Four of these isolate a hobby servo from the vibration of the model it is screwed to, which makes 800,000 a year. Each sits in a 4.6 mm hole in a 2.8 mm thick plastic ear, open to the ear's edge through a 3 mm slot, and surrounds a metal sleeve of 3 mm outside diameter that stands 5.2 mm above its own 4.9 mm flange and takes the screw's clamping. Measured from the hole's axis, the servo's wall is 3.85 mm away; when the servo stalls, the pull of its link puts up to 77 N sideways on one pair of fixings.

The rubber must lie between ear and sleeve on every side, so the grommet is a ring with a groove for the ear. The groove is 2.8 mm wide and 4.6 mm across at its floor, which fits the hole without play.

The bore is 2.9 mm, so the 3 mm sleeve stays in by itself. That leaves 0.85 mm of rubber round it, thin enough to squeeze in through the slot. At stall each of a pair takes about 38 N, or 38 / (3 x 2.8) = 4.5 MPa between sleeve and ear; whether the rubber lasts under that is to be tested.

Flanges of 1.5 mm above and below make it 5.8 mm high. The screw stops on the sleeve at 5.2 mm, so the rubber is always pressed by 0.6 mm, however hard the user tightens. The outside is 7 mm across, which clears the servo's wall by 0.35 mm.

NBR is compression moulded round a core pin; it is soft enough to come off the tool despite the groove.

The model, in build123d:

```python
"""Mounting grommet."""

from build123d import *

EAR_T = 2.8
MOUNT_D = 4.6
GROMMET_D, GROMMET_BORE, GROMMET_FLANGE, GROMMET_R = 7, 2.9, 1.5, 0.6

height = EAR_T + 2 * GROMMET_FLANGE
with BuildPart() as grommet:
    with BuildSketch(Plane.XZ) as section:
        with Locations((GROMMET_BORE / 2, 0)):
            Rectangle((GROMMET_D - GROMMET_BORE) / 2, height, align=(Align.MIN, Align.MIN))
        fillet(section.vertices().group_by(Axis.X)[-1], GROMMET_R)
        with Locations((MOUNT_D / 2, GROMMET_FLANGE)):  # groove for the ear
            Rectangle(GROMMET_D, EAR_T, align=(Align.MIN, Align.MIN), mode=Mode.SUBTRACT)
    revolve(axis=Axis.Z)

result = grommet.part
```
